A cable bundle crosses in front of a robot's elbow and has to be held there clear of the casting. The holder for it is wanted 3,000 times a year.

- The casting offers a flat aluminium pad with two M6 threads, 26 mm apart in a line toward the bundle. The pad's flat ends 13 mm round them, and its rounded edge 16 mm.
- Datum: the thread nearer to the bundle, at the pad's surface.
- The bundle is up to 30 mm thick. It runs nearly square to the line of the threads, with its middle 113 mm ahead of the datum and 35 mm above the pad.
- It is tied on with ordinary cable ties and must not slide along.
- Take the whole harness, 8 kg at 14.8 m/s², as the worst load: 120 N.
- Edges must not cut the cables or the ties.
- Ties are renewed in the field, with the holder in place.

The bundle hangs well ahead of its threads, so I treat the holder as a cantilever. A strip 32 mm wide and 6 thick, bent once, gives a foot 136 mm long and a leg 56 high. The bundle lies against the leg's outer face.

The worst bending is at the nearer screw hole: 120 N × 113 mm = 13.6 N m on (32 − 6.6) × 6²/6 = 152 mm³, or 89 MPa. S355 leaves a margin of four, which covers shaking. The second screw, 26 mm further back, stops the strip from turning.

Two slots of 12 × 6 mm stand 26 and 44 mm up the leg, one on each side of the bundle's height. A tie goes through both and round the bundle, so it can't slip off the end, and it can be cut and renewed from the front.

The laser cuts holes and slots in the flat, and one bend of 10 mm inner radius follows. Tumbling rounds the edges before powder coating.

The part in CadQuery (millimetres):

```python
"""Top bracket. The brief's datum lies at (98, 0, 0); ahead is -x and up is +z."""

import cadquery as cq

CLEARANCE = {3: 3.4, 4: 4.5, 5: 5.5, 6: 6.6, 8: 9, 10: 11, 12: 13.5, 16: 17.5}  # ISO 273, medium
ANGLE_WIDE, TIE_SLOT = 32, (12, 6)
BEND_R = {4: 4, 6: 10, 8: 15}  # inner radius, by thickness


def angle(foot, leg, thick, slots):
    """A bent strip to which bundles are tied; its foot lies on z = 0 toward +x, and its leg rises at x = 0."""
    bend = BEND_R[thick] + thick
    strip = (
        cq.Workplane("XZ")
        .moveTo(foot, 0)
        .lineTo(foot, thick)
        .lineTo(bend, thick)
        .tangentArcPoint((thick, bend), relative=False)
        .lineTo(thick, leg)
        .lineTo(0, leg)
        .lineTo(0, bend)
        .tangentArcPoint((bend, 0), relative=False)
        .close()
        .extrude(ANGLE_WIDE / 2, both=True)
    )
    tie_slots = (
        cq.Workplane("YZ")
        .pushPoints([(0, height) for height in slots])
        .slot2D(*TIE_SLOT)
        .extrude(thick)
    )
    bolt_holes = (
        cq.Workplane("XY")
        .pushPoints([(foot - 12, 0), (foot - 38, 0)])
        .circle(CLEARANCE[6] / 2)
        .extrude(thick)
    )
    return strip.cut(tie_slots).cut(bolt_holes)


result = angle(foot=136, leg=56, thick=6, slots=(26, 44))
```
